Inside a turret's bead pod, 1,200 wet gel beads of 7 to 8 mm (0.27 kg) must run down to a feed wheel and leave in single file. Coordinates are from the wheel's axis at its bowl's floor, y rearward, x outward.

1. The pod inside: x −48.5 to 47, y −55.5 to 40.5, floor at z −2, lower outer edge cut by 20 mm. At both ends, flanges and their nuts, together up to 3 mm deep, reach in to x ±37.5.
2. Wheel: 39.2 mm across, paddles from z 3 to 6.2, ten pockets on a 15.5 mm radius, hub 22.4 mm, dome up to z 19.5. Clockwise from above, it pushes up to 1.4 N.
3. Exit: hose 11 mm across, bore 9, entering along x at y −15.5, z 50, as far as x −41.
4. Two 2.2 mm screws come up through the floor at (−13, −26.5) and (5, −26.5). They hold a housing under the pod. Its dish, 39.2 mm across, comes up through a 40 mm hole in the pod's floor and is the bowl's floor at z 0. A fin on the dish, 2.6 mm high with its front at y −11.6, strips the beads from below the paddles.
5. The pod tilts from 10° nose down to 40° nose up.
6. 200 a year.

Beads must reach the wheel over the whole tilt, so each slope is set by its own worst aim. The rear falls 55°, leaving 15° at 40° up. The front falls 23°, leaving 13° at 10° down. The sides fall 32°, across the direction of tilt. The shallowest way down is in the rear corners, where sides and rear meet: it still falls 9° at 40° up.

The funnel ends in a 40 mm bowl round the wheel. Over the inner front quarter a ramp becomes a roof 8.6 mm above the bowl's floor, which admits one layer of beads and skims off the rest. A fin under the roof's edge reaches to 0.4 mm above the paddles. From there a 9 mm duct leaves along the line of the pockets, turns upward on a 14 mm radius and turns again to an 11.3 mm socket for the hose.

Funnel, bowl and curved duct in one piece are only practical as a print; in nylon powder it needs no supports. The funnel's slopes are just over 2 mm thick and the upright wall beside the ramp is 1.6 mm, ample for 2.6 N of beads. The corners are notched round the pod's flanges, and two pillars take the screws.

The part in build123d (millimetres):

```python
"""Right hopper floor. Funnel down to the feed wheel's bowl, which is open over three quarters of its round. A roof skims off all but the beads in the pockets, and a duct
leads from under it up to the hose. The origin is the middle of the head's tilt axis; the brief's datum lies at (112, -37.5, -35.5)"""

from math import pi, radians, tan
from build123d import *

RIGHT = 1
PILOT_2 = 1.7
LEAD_IN = 0.5
BLIND_LEAD_IN = 1
PRINT_PLAY = 0.3
BORE_Z = 14.5
HOSE_Y = -53
PASSAGE = 9
HOSE_D = 11
HOSE_X1 = 71
POD_X0, POD_X1, POD_Z0, POD_Z1, POD_Y0, POD_Y1 = 64, 160, -38.5, 45.5, -93, 3
POD_CUT = 10
POD_BIG_CUT = 20
POD_SHEET = 1
POD_FLANGE = 10.5
FUNNEL_T, FUNNEL_GAP, FUNNEL_NOTCH, FUNNEL_RISE = 1.6, 0.4, 3.2, 36
FUNNEL_REAR, FUNNEL_FRONT, FUNNEL_SIDE = 55, 23, 32  # degrees; every slope still falls to the wheel from end to end of the tilt
WHEEL_X = 112
POCKET_R = 15.5
WHEEL_HUB = 22.4
BOWL_D = 40
BOWL_Z = -35.5
PADDLE_Z = (3, 6.2)
WHEEL_PLAY = 0.4
ROOF_Z, ROOF_X, ROOF_SLOPE, FIN_T, FIN_Y = 8.6, 3, 25, 2, -11.6  # from the wheel's axis
DOME_TOP = 19.5
DUCT_R, BOWL_WALL = 14, 2.5
FEED_X = 108
FEEDER_SCREWS = [(FEED_X + 9 * a, -64) for a in (-1, 1)]
UP, DOWN = (Align.CENTER, Align.CENTER, Align.MIN), (Align.CENTER, Align.CENTER, Align.MAX)
CUT = Mode.SUBTRACT


def front(y):
    """The plane at y, seen from ahead: its sketches are in x and z, and it extrudes forward."""
    return Plane.XZ.offset(-y)


def outline(points, radius=0, mode=Mode.ADD):
    """Adds a polygon to the open sketch, whichever way round its points run."""
    area = sum(a[0] * b[1] - a[1] * b[0] for a, b in zip(points, points[1:] + points[:1]))
    face = Face(Wire.make_polygon(points if area > 0 else points[::-1]))
    add(face.fillet_2d(radius, face.vertices()) if radius else face, mode=mode)


def lead_in(d, size=LEAD_IN):
    """Chamfers the mouth of a bore that runs down from each of the open locations."""
    Cone(d / 2 - size, d / 2 + size, 2 * size, align=DOWN, mode=CUT)


def handed(part, side):
    return part if side == RIGHT else mirror(part, Plane.YZ)


def pod_outline(inset=0):
    x0, x1, z0, z1 = POD_X0 + inset, POD_X1 - inset, POD_Z0 + inset, POD_Z1 - inset
    a, b = (cut - inset * (1 - tan(pi / 8)) for cut in (POD_CUT, POD_BIG_CUT))
    return [(x0 + a, z1), (x1 - a, z1), (x1, z1 - a), (x1, z0 + b), (x1 - b, z0), (x0 + a, z0), (x0, z0 + a), (x0, z1 - a)]


WHEEL_Y, TRACK_Z = HOSE_Y + POCKET_R, BOWL_Z + ROOF_Z / 2
WHEEL = Pos(WHEEL_X, WHEEL_Y, BOWL_Z)


def funnel(grow):
    """The room of the funnel, from the bowl's rim upward, widened by a wall's thickness. A ramp runs down its inner front quarter and ends as the roof."""
    rear, ahead, aside = (FUNNEL_RISE / tan(radians(a)) for a in (FUNNEL_REAR, FUNNEL_FRONT, FUNNEL_SIDE))
    rim, run = Plane.XY.offset(BOWL_Z + ROOF_Z - grow), WHEEL_X + ROOF_X - POD_X0
    with BuildPart() as room:
        for rise, size, shift in ((0, (1, 1), 0), (FUNNEL_RISE, (2 * aside, rear + ahead), (rear - ahead) / 2)):
            with BuildSketch(rim.offset(rise)):
                with Locations((WHEEL_X, WHEEL_Y + shift)):
                    RectangleRounded(BOWL_D + size[0] + 2 * grow, BOWL_D + size[1] + 2 * grow, BOWL_D / 2 + grow)
        loft()
        with BuildSketch(front(WHEEL_Y + FIN_Y + FIN_T - grow)):
            with Locations((WHEEL_X + ROOF_X - 3 * grow, BOWL_Z + ROOF_Z)):
                outline([(0, -grow), (0, 1), (-run, 1 + run * tan(radians(ROOF_SLOPE))), (-run, -grow)])
        extrude(amount=WHEEL_Y - POD_Y0, mode=CUT)
    return room.part


side = RIGHT

length, mid, floor = POD_Y1 - POD_Y0 - 2 * FUNNEL_GAP, (POD_Y0 + POD_Y1) / 2, POD_Z0 + POD_SHEET
riser_x, socket, rim = HOSE_X1 + DUCT_R, HOSE_D + PRINT_PLAY, BOWL_Z + ROOF_Z
inlet, outlet = (Plane((x, HOSE_Y, z), (0, 1, 0), (-1, 0, 0)) for x, z in ((WHEEL_X, TRACK_Z), (POD_X0, BORE_Z)))
with BuildLine(front(HOSE_Y)) as duct:
    FilletPolyline((WHEEL_X, TRACK_Z), (riser_x, TRACK_Z), (riser_x, BORE_Z), (POD_X0, BORE_Z), radius=DUCT_R)
with BuildPart() as hopper:
    add(funnel(FUNNEL_T))
    with BuildSketch(front(mid)):
        outline(pod_outline(POD_SHEET + 0.4))
    extrude(amount=length / 2, both=True, mode=Mode.INTERSECT)
    with Locations(*[(x, y) for x in (POD_X0, POD_X1) for y in (POD_Y0, POD_Y1)]):  # round the flanges and their nuts
        Box(2 * POD_FLANGE + 1, 2 * FUNNEL_NOTCH, POD_Z1 - POD_Z0, mode=CUT)
    with Locations((WHEEL_X, WHEEL_Y, floor)):
        Cylinder(BOWL_D / 2 + BOWL_WALL, FUNNEL_RISE / 2 + rim - floor, align=UP)
    with Locations(*[(x, y, floor) for x, y in FEEDER_SCREWS]):
        Cylinder(3, 19, align=UP)
        Cylinder(PILOT_2 / 2, 8, align=UP, mode=CUT)
    add(funnel(0), mode=CUT)
    with BuildSketch(inlet):
        Circle(PASSAGE / 2 + FUNNEL_T)
    sweep(path=duct.wire())
    with Locations((WHEEL_X, WHEEL_Y, rim)):
        Cylinder(BOWL_D / 2, rim - POD_Z0, align=DOWN, mode=CUT)
    with Locations(WHEEL * Pos(0, FIN_Y + FIN_T, ROOF_Z)):  # the upper fin
        Box(BOWL_D / 2 - 1, FIN_T, ROOF_Z - PADDLE_Z[1] - WHEEL_PLAY, align=Align.MAX)
    with Locations(WHEEL):
        Cylinder(WHEEL_HUB / 2 + WHEEL_PLAY, 2 * DOME_TOP, align=UP, mode=CUT)
    with Locations(outlet):
        Cylinder(socket / 2 + 2, HOSE_X1 - POD_X0 + 2, align=DOWN)
        Hole(socket / 2, HOSE_X1 - POD_X0)
        lead_in(socket, BLIND_LEAD_IN)
    with BuildSketch(inlet):
        Circle(PASSAGE / 2)
    sweep(path=duct.wire(), mode=CUT)

result = handed(hopper.part, side)
```
